One part should close two kinds of shaft end in a tow tractor, each with a central M12 cap screw.
- On the wheel shaft it retains the inner ring of a 35 mm taper roller bearing. It may not exceed 41 mm in diameter there, or it would touch the cage, and it has 7 mm of length under the screw head. Side forces on the wheel pull on it with up to 4.2 kN.
- On each of two castor stems, 25 mm thick, it is the stop that keeps the stem from dropping out of its guide. The guide's end face runs from 29 to 42 mm in diameter.

With one wheel shaft and two stems per truck, 750 are needed a year.

Both places accept a plain disc, so one size serves them: 41 mm outside, 13 mm bore, 5 mm thick. The outside is the largest that the bearing's cage allows. It covers 3 mm of the inner ring all round, and on the castor it overlaps the guide's 29 mm mouth by 6 mm on each side.

The thickness leaves 2 mm of the room under the screw head. Treated as a simple strip from the head's edge to the ring, 4.2 kN bends it to about 150 MPa, which free-cutting steel bears. A fully tightened M12 screw would bend it far more, so on the wheel shaft the torque is limited to 12 N m. At a usual friction factor of 0.2 that clamps with 5 kN, more than the pull, and bends the disc to about 180 MPa. Adhesive locks this screw.

The disc is turned from bar and parted off, so that both faces are flat and parallel. Every edge has a 0.4 mm chamfer: no burr can hold it off the bearing, and it can go on either way round. Zinc plating protects it on the castors.

The model, in build123d:

```python
"""End washer."""

import math
from build123d import *

ABUTMENTS = {"Wheel": (46, 60), "Cover": (41, 55), "Lower": (30, 41), "Upper": (25, 36)}


def corners(points, inset=0.0, closed=True):
    """Each corner as one point, or as the three points of its arc; inset moves the line to its left."""
    spots, out = [Vector(p[0], p[1]) for p in points], []
    for k, p in enumerate(spots):
        a = (p - spots[k - 1]).normalized() if closed or k else (spots[1] - p).normalized()
        b = (spots[(k + 1) % len(spots)] - p).normalized() if closed or k < len(spots) - 1 else a
        turn = math.atan2(a.cross(b).Z, a.dot(b))
        left = (Vector(-a.Y, a.X) + Vector(-b.Y, b.X)).normalized()
        p = p + left * inset / math.cos(turn / 2)
        r = points[k][2] - math.copysign(1, turn) * inset if len(points[k]) > 2 else 0
        run = r * math.tan(abs(turn) / 2)
        out.append([p - a * run, p + left * math.copysign(r / math.cos(turn / 2) - r, turn), p + b * run] if r > 0 else [p])
    return out


def line_of(stops, closed=True):
    edges = []
    for k, here in enumerate(stops):
        there = stops[(k + 1) % len(stops)]
        if len(here) == 3:
            edges.append(Edge.make_three_point_arc(*here))
        if (there[0] - here[-1]).length > 1e-6 and (closed or k < len(stops) - 1):
            edges.append(Edge.make_line(here[-1], there[0]))
    return Wire(edges)


def outline(points, inset=0.0):
    """A face from its corners, with their radii."""
    area = sum(a[0] * b[1] - b[0] * a[1] for a, b in zip(points, [*points[1:], points[0]]))
    return Face(line_of(corners(points if area > 0 else points[::-1], inset)))


def turned(section, mode=Mode.ADD):
    revolve(Plane.XZ * outline(section), Axis.Z, mode=mode)


def sleeve(bore_d, outside, length):
    """The half section of a spacer, with lead-ins."""
    r, big = bore_d / 2, outside / 2
    return [(r + 0.4, 0), (big - 0.4, 0), (big, 0.4), (big, length - 0.4), (big - 0.4, length), (r + 0.4, length), (r, length - 0.4), (r, 0.4)]


END_WASHER = sleeve(13, ABUTMENTS["Cover"][0], 5)
section = END_WASHER

with BuildPart() as part:
    turned(section)

result = part.part
```
